Drummers strike the rim of this pad as well as its head, with up to 50 N, and this cover softens the blow and its noise. It sits on the top of a steel hoop 1.2 mm thick, 256.4 mm inside and 258.8 mm outside, whose edge turns inward to a lip of 253 mm; the woven head lies 9 mm below the hoop's top and comes 3 mm nearer at playing tension. Outside the 250 mm shell that it is stretched over, the head slopes down to its ring under the hoop, and at 255 mm across it is 12 mm below the hoop's top; the slope steepens as the hoop is drawn down. Tuning rods stand outside on a 275 mm circle and need a drum key from above. It must come off and go on by hand, indoors, and 40,000 are needed a year.

It has to stretch over a lip, damp a stick and spring back, which calls for rubber. EPDM is compression moulded in one piece, parted at the inner brow, and the ring strips off the core that forms its slot.

The slot follows the hoop's curved top and hooks under the inward lip, so no adhesive is needed. Above the steel lie 2.5 mm of rubber, where the stick lands. The outside is 266 mm, which leaves 4.5 mm to the axis of each tuning rod; a key with a thicker barrel rubs on soft material.

Inside, the brow ends 3 mm below the hoop's top. It is 6 mm above the head at first and 3 mm at playing tension, so it stays off the head in play. A leg that thins to 0.8 mm runs on down the inside of the steel wall. It ends 10.5 mm below the hoop's top, over the head's slope, and comes nearer to the head than the brow does: 1.5 mm above the weave at first, but only a few tenths of a millimetre at playing tension. It may brush the weave there, outside the shell's edge, where the head isn't played.

CAD program (FreeCAD, mm):

```python
"""Rim cover, as it sits on the pad: z is up, and z = 0 lies 77.5 mm below the hoop's top."""

from math import sin, sqrt, tan
import FreeCAD as App
import Part
from FreeCAD import Vector

HOOP_T = 1.2
HOOP_R = 128.2
HOOP_TOP = 77.5
HOOP_LIP_R = 126.5  # the top edge turns inward under the rim cover
RIM_R, RIM_CREST_R, RIM_INNER_R = 133, 126, 123.8
RIM_BOTTOM, RIM_BROW_Z, RIM_TOP = 73.5, 74.5, 80
RIM_LEG_Z, RIM_LEG_T = 67, 0.8


def outline(*corners):
    """A face through corners (x, z), or (x, z, radius) where they are rounded."""
    points = [Vector(c[0], 0, c[1]) for c in corners]
    edges, ends = [], []
    for i, corner in enumerate(corners):
        point = start = end = points[i]
        arc = None
        if len(corner) == 3:
            radius = corner[2]
            back = (points[i - 1] - point).normalize()
            ahead = (points[(i + 1) % len(points)] - point).normalize()
            half = back.getAngle(ahead) / 2
            start = point + back * (radius / tan(half))
            end = point + ahead * (radius / tan(half))
            middle = point + (back + ahead).normalize() * (radius / sin(half) - radius)
            arc = Part.Arc(start, middle, end).toShape()
        if ends:
            edges.append(Part.LineSegment(ends[-1], start).toShape())
        if arc:
            edges.append(arc)
        ends += [start, end]
    edges.append(Part.LineSegment(ends[-1], ends[0]).toShape())
    return Part.Face(Part.Wire(edges))


outer, bend = HOOP_R + HOOP_T, 3 * HOOP_T
bend_z = HOOP_TOP - bend
catch_z = bend_z + sqrt((bend - HOOP_T) ** 2 - (HOOP_LIP_R - outer + bend) ** 2)
lip_z = bend_z + sqrt(bend ** 2 - (HOOP_LIP_R - outer + bend) ** 2)

cover = outline(
    (RIM_INNER_R, RIM_BROW_Z, 0.8), (HOOP_R - 1.4, RIM_BROW_Z, 0.5),
    (HOOP_R - RIM_LEG_T, RIM_LEG_Z), (HOOP_R, RIM_LEG_Z), (HOOP_R, RIM_BOTTOM),
    (RIM_R, RIM_BOTTOM, 1), (RIM_R, RIM_TOP, 3.5), (RIM_CREST_R, RIM_TOP, 2.5),
).revolve(Vector(0, 0, 0), Vector(0, 0, 1), 360)

# slot that hooks under the hoop's lip
slot_bend = Part.Arc(
    Vector(outer, 0, bend_z),
    Vector(outer - bend + bend * sqrt(0.5), 0, bend_z + bend * sqrt(0.5)),
    Vector(HOOP_LIP_R, 0, lip_z),
).toShape()
slot_sides = Part.makePolygon([
    Vector(HOOP_LIP_R, 0, lip_z),
    Vector(HOOP_LIP_R, 0, catch_z),
    Vector(HOOP_R, 0, bend_z),
    Vector(HOOP_R, 0, RIM_BOTTOM),
    Vector(outer, 0, RIM_BOTTOM),
    Vector(outer, 0, bend_z),
])
slot = Part.Face(Part.Wire([slot_bend] + slot_sides.Edges)).revolve(
    Vector(0, 0, 0), Vector(0, 0, 1), 360
)

result = cover.cut(slot).removeSplitter()
Part.show(result)
```
